Please design the exchangeable plate that carries the soft pad on a gripper's finger. Pads wear, so fitters will swap plate and pad together.

Take the dowel's axis on the finger's flat face as origin. The finger is 13 mm wide there. A 2 mm dowel stands out 4 mm, and M3 screws stand out 3.5 mm at 8 mm above and 8 mm below it. A ledge crosses the finger 17.2 mm below the dowel, with a 2.2 mm radius in its corner. The gripping surface must lie 6.5 mm in front of the finger's face. Its last 2 mm are silicone, moulded onto your plate, and should cover at least 35 by 20 mm.

The grip presses with up to 235 N, and heavy parts drag the pad sideways. It must not peel, even with oil on it. 4,000 a year.

Silicone bonds poorly to metal once oil creeps in, so I don't rely on adhesion. Two dovetail grooves run along the plate, 1.5 mm deep, 6 mm wide at the bottom and 4.3 mm at the face. The silicone flows in when it is moulded and can then neither lift off nor move across the plate. The grooves lie 6.5 mm either side of the middle, which leaves 2 mm of metal beside the screw threads and 3 mm under the groove.

Along the plate the pad is locked too, because the grooves stop 2 mm short of both ends. If they were open at the lower end, a part pushed toward the ledge could slide an oily pad out that way. The dovetail cutter enters through a round pocket, 1.5 mm deep, halfway along each groove. The pocket is 6.5 mm wide, so that the 6 mm cutter goes in freely.

The plate fills the 4.5 mm that the pad leaves. Its M3 threads go right through, so the screws have all their 3.5 mm in metal. The dowel hole between them takes the sideways drag. All three holes must be plugged from behind while the pad is moulded, or silicone fills them.

The dowel hole is reamed to between 2.02 and 2.04 mm, so that the plate slips on and off by hand. A hole of 2.00 mm would jam: a pressed-in dowel is up to 0.01 mm over its 2 mm.

It measures 38 by 22 mm. The lower end stops 15 mm below the dowel, just where the corner's radius begins. The upper corners are rounded by 4 mm, so that they don't catch on neighbouring parts.

A flat plate with straight holes is quickly milled from 6061 bar; it is then tumbled.

CAD program (CadQuery, mm):

```python
"""Fingertip. The origin is the middle of its lower end, on the pad's side; X points up the finger and Z toward the pad.
The dowel's axis is at X = 15, and the finger's face at Z = -4.5. TIP_TOP and TIP_SCREWS are heights above the gripper's mounting face."""

import cadquery as cq

TIP_TOP = 149
TIP_LENGTH = 38
TIP_W = 22
TIP_T = 4.5
TIP_CORNER = 4
TIP_SCREWS = (118, 134)
TIP_DOWEL_D = 2.03  # reamed to between 2.02 and 2.04, to slip over the finger's 2 mm dowel
DOVETAIL_Y, DOVETAIL_W, DOVETAIL_DEPTH, DOVETAIL_ANGLE, DOVETAIL_END = 6.5, 6, 1.5, 60, 33  # two grooves in the fingertip key its pad
DOVETAIL_ENTRY_D = 6.5  # pocket halfway along each groove, where the 6 mm dovetail cutter enters


def tip_holes():
    """Screw, dowel, screw."""
    return [(z - TIP_TOP + TIP_LENGTH, 0) for z in (TIP_SCREWS[0], sum(TIP_SCREWS) / 2, TIP_SCREWS[1])]


def dovetails():
    centers = [(TIP_LENGTH / 2, -DOVETAIL_Y), (TIP_LENGTH / 2, DOVETAIL_Y)]
    return (
        cq.Workplane("XY", origin=(0, 0, -DOVETAIL_DEPTH))
        .pushPoints(centers)
        .slot2D(2 * DOVETAIL_END - TIP_LENGTH + DOVETAIL_W, DOVETAIL_W)
        .extrude(DOVETAIL_DEPTH, taper=90 - DOVETAIL_ANGLE)
        .pushPoints(centers)
        .circle(DOVETAIL_ENTRY_D / 2)
        .extrude(DOVETAIL_DEPTH)
    )


result = (
    cq.Workplane("XY")
    .moveTo(TIP_LENGTH / 2, 0)
    .rect(TIP_LENGTH, TIP_W)
    .extrude(-TIP_T)
    .edges("|Z and >X")
    .fillet(TIP_CORNER)
    .edges("|Z and <X")
    .fillet(0.5)
    .cut(dovetails())
    .pushPoints(tip_holes()[::2])
    .hole(3)
    .pushPoints([tip_holes()[1]])
    .hole(TIP_DOWEL_D)
)
```
